This part closes the back of a robot hand's palm and is pushed on from behind. It bears handling and knocks, but no grip load. Indoor use, 400 a year.

Datum: the wrist's axis and the top of the wrist deck; x toward the palm's front, z toward the fingers.
- Deck: two lugs of 28.65 mm radius, from x = -2 to 6 and 6.6 mm high, with M2 threads at z = 3.6, 86° to each side of x.
- The wrist's collar, 31 mm in inner radius, is pushed up over the shell's foot to z = 3 once the shell is screwed on.
- The front shell meets it at x = 6.5 up to z = 3, then at x = 4, 4.5, 8.5, 11.5 and 12.5 for z = 14, 34, 54, 73 and 89. The outside is there about 29.6, 31, 36.5, 39.5, 40.3 and 40 mm from the middle.
- M2 threads in the front pieces' tabs (x, z): thumb side (4.5, 52.5), (7, 85); other side (1.5, 38), (7.5, 73), (8, 85).
- The knuckle cover starts at z = 100.2, falling 0.07 per mm toward the little finger.
- Drives inside reach back to x = -24, between z = 27 and 89.

Four hundred shells a year don't repay a casting tool, so this one is milled from 6061: the outside first, then the hollow, with the shell held in a nest.

The wall is 1.6 mm. A countersunk M2 head needs 0.8 mm for its cone, whose top lies 0.1 to 0.2 mm under the surface, which leaves about 0.6 mm of metal to clamp. The head may be 0.3 mm higher than its cone, so it can stand 0.1 to 0.2 mm proud, and about 0.4 mm at the lower edge of the screw at (1.5, 38), where the side slants. The slant also thins the metal under that screw's cone, to about 0.35 mm at the hole's upper edge. The collar still clears the two at the wrist by 0.5 mm. Seven such screws hold the shell, five into the front pieces and two into the deck.

The back stands about 28 mm behind the wrist's axis over most of its length, to clear the drives, and rounds off toward the knuckles.

Pushing it on from behind needs one special cut. At the wrist the inside is round, 28.7 mm in radius, so at the seam, 6.4 mm in front of the axis, it would be only 28 mm from the middle and would catch on the deck's lugs. I open the mouth there to a straight 28.76 mm. The edge is thinner for it, a little under 0.9 mm.

A 0.3 mm gap to the front shell keeps the two from touching along the seam.

CAD program (CadQuery, mm):

```python
"""Back shell. The program's z = 0 lies 79 mm under the top of the wrist deck."""

import math
import cadquery as cq

DECK_TOP = 79
PALM = [(77, -30.3, 30.3, 30.3, 0, 2, 2, 0), (86, -30.3, 30.3, 30.3, 0, 2, 2, 0), (93, -29, 27.5, 31.3, 3, 2.3, 2, 2),
        (101, -28.5, 24.5, 33.5, 3.5, 2.7, 2, 8), (112, -28.5, 22.5, 36.3, 4.5, 3, 2, 16), (132, -28.5, 21, 39.7, 8.5, 3.1, 2, 25),
        (152, -28.5, 19.5, 40.3, 11.5, 3, 2, 28), (168, -27.5, 18.5, 40, 12.5, 3, 2, 30), (180, -24, 17.6, 39.7, 12.5, 3.1, 2, 31.5),
        (190, -18.5, 17.2, 39.7, 12.5, 3.4, 2, 31.5), (202, -9, 17.2, 39.5, 12.5, 4, 2, 31.5)]
SWELLS = [(3.5, -6, 108, 15, 17), (-1.2, 2, 146, 9, 20), (1.5, 20, 112, 12, 17)]  # ball of the thumb, hollow, heel: height, y, z, half width, half length
WALL, SEAM_GAP = 1.6, 0.3
SEAM = [(6.5, 70), (6.5, 82), (4, 93), (3.5, 102), (4.5, 113), (8.5, 133), (11.5, 152), (12.5, 168), (13, 182), (13, 210)]
CROWN_Z = 178.6
CROWN_SLOPE = -0.07
FRONT_TABS, BROW_TABS = [(-1, 4.5, 131.5, 39.6), (1, 7.5, 152, 40.3), (1, 1.5, 117, 37.3)], [(-1, 7, 164, 40.1), (1, 8, 164, 40.1)]
SIDE_SCREWS = FRONT_TABS + BROW_TABS  # side, x, z, the palm's half width there
SHELL_SCREWS, SHELL_SCREW_Z = (-86, 86), 82.6  # degrees round the wrist
SHELL_MOUTH = [(28.76, 70), (28.76, 86), (28.9, 88), (29.1, 90), (29.45, 92), (29.7, 94)]  # the back shell slides on over the deck's lugs
SUNK_HEAD, SUNK_HOLE = 3.8, 2.2


def countersunk(at, way, depth):
    """A clearance hole for a countersunk screw whose cone's top lies at the point; the head may stand 0.3 higher."""
    head, hole = SUNK_HEAD / 2, SUNK_HOLE / 2
    up = cq.Vector(0, 0, 1)  # the screws all lie level
    plane = cq.Plane(origin=at, xDir=up, normal=up.cross(cq.Vector(way)))
    profile = [(0, -1), (head + 1, -1), (hole, head - hole), (hole, depth), (0, depth)]
    return cq.Workplane(plane).polyline(profile).close().revolve(360, (0, 0), (0, 1))


def even(rows, count):
    """Rows at even steps, on curves that pass through the given ones and never overshoot them."""
    steps = [math.hypot(b[0] - a[0], max(abs(v - u) for u, v in zip(a[1:4], b[1:4]))) for a, b in zip(rows, rows[1:])]
    rates = [[(v - u) / h for u, v in zip(a, b)] for a, b, h in zip(rows, rows[1:], steps)]
    slopes = [rates[0], *([2 * p * q / (p + q) if p * q > 0 else 0 for p, q in zip(a, b)] for a, b in zip(rates, rates[1:])), rates[-1]]
    for i in range(count):
        s, k = i * sum(steps) / (count - 1), 0
        while k < len(steps) - 1 and s > steps[k]:
            s, k = s - steps[k], k + 1
        t, h = s / steps[k], steps[k]
        yield [(1 + 2 * t) * (1 - t) ** 2 * a + t * (1 - t) ** 2 * h * p + t * t * (3 - 2 * t) * b + t * t * (t - 1) * h * q
               for a, b, p, q in zip(rows[k], rows[k + 1], slopes[k], slopes[k + 1])]


def swell(swells, y, z):
    return sum(h * math.exp(-((y - at_y) / wide) ** 2 - ((z - at_z) / high) ** 4) for h, at_y, at_z, wide, high in swells)


def girth(row, swells, count):
    """Evenly spaced points round one row of a sculpted body."""
    z, back, front, half, mid, full_back, full_front, flat = row
    turns = [k * math.pi / 120 for k in range(61)]
    side = [(mid + (back - mid) * abs(math.cos(t)) ** (2 / full_back), -half * math.sin(t) ** (2 / full_back)) for t in turns]
    side += [(mid + (front - mid) * math.sin(t) ** (2 / full_front), -flat - (half - flat) * abs(math.cos(t)) ** (2 / full_front)) for t in turns[1:]]
    side += [(front, -flat * (1 - k / 20)) for k in range(1, 21)]
    fine = []
    for x, y in side + [(x, -y) for x, y in side[-2::-1]]:
        fine.append(cq.Vector(x + swell(swells, y, z) * max(0, (x - mid) / (front - mid)), y, z))
    run = [0]
    for a, b in zip(fine, fine[1:]):
        run.append(run[-1] + (b - a).Length)
    points = []
    for k in range(count):
        s = run[-1] * ((k + 3) % count) / count
        i = max(j for j, length in enumerate(run) if length <= s)
        points.append(fine[i] + (fine[i + 1] - fine[i]) * ((s - run[i]) / (run[i + 1] - run[i])))
    return points


def sculpted(rows, inset=0, swells=(), around=24, along=14):
    """A smooth body along z through rows; with inset, the body that lies so far under its surface."""
    grid, wires = [girth(row, swells, around) for row in even(rows, along)], []
    for j, ring in enumerate(grid):
        points = []
        for i, point in enumerate(ring):
            normal = (ring[(i + 1) % around] - ring[i - 1]).cross(grid[min(j + 1, along - 1)][i] - grid[max(j - 1, 0)][i]).normalized()
            level = cq.Vector(normal.x, normal.y, 0)
            points.append(point - level * (inset / level.Length ** 2))
        wires.append(cq.Wire.assembleEdges([cq.Edge.makeSpline(points, periodic=True, parameters=list(range(around + 1)))]))
    return cq.Solid.makeLoft(wires)


def radial(angle, radius, z):
    """A point on a round about the wrist's axis, and the way inward from it."""
    x, y = math.cos(math.radians(angle)), math.sin(math.radians(angle))
    return (x * radius, y * radius, z), (-x, -y, 0)


def palm(inset=0):
    return cq.Workplane(obj=sculpted(PALM, inset, SWELLS, around=64, along=22))


def crown(y):
    return y, CROWN_Z + CROWN_SLOPE * y


# all that lies between the deck and the crown
span = (
    cq.Workplane("YZ")
    .polyline([(-60, DECK_TOP + 0.2), (60, DECK_TOP + 0.2), crown(60), crown(-60)])
    .close()
    .extrude(60, both=True)
)

# all that lies behind the seam between the shells
seam = [(x - SEAM_GAP / 2, z) for x, z in SEAM]
behind_seam = (
    cq.Workplane("XZ")
    .spline(seam)
    .lineTo(-60, seam[-1][1])
    .lineTo(-60, seam[0][1])
    .close()
    .extrude(60, both=True)
)

mouth = (
    cq.Workplane("YZ", origin=(1, 0, 0))
    .polyline(SHELL_MOUTH + [(-y, z) for y, z in SHELL_MOUTH[::-1]])
    .close()
    .extrude(9)
)

shell = palm().intersect(span).cut(palm(WALL)).intersect(behind_seam).cut(mouth)
for side, x, z, half in SIDE_SCREWS:
    shell = shell.cut(countersunk((x, side * (half - 0.2), z), (0, -side, 0), 3))
for angle in SHELL_SCREWS:
    shell = shell.cut(countersunk(*radial(angle, PALM[0][3] - 0.1, SHELL_SCREW_Z), 3))

result = shell
```
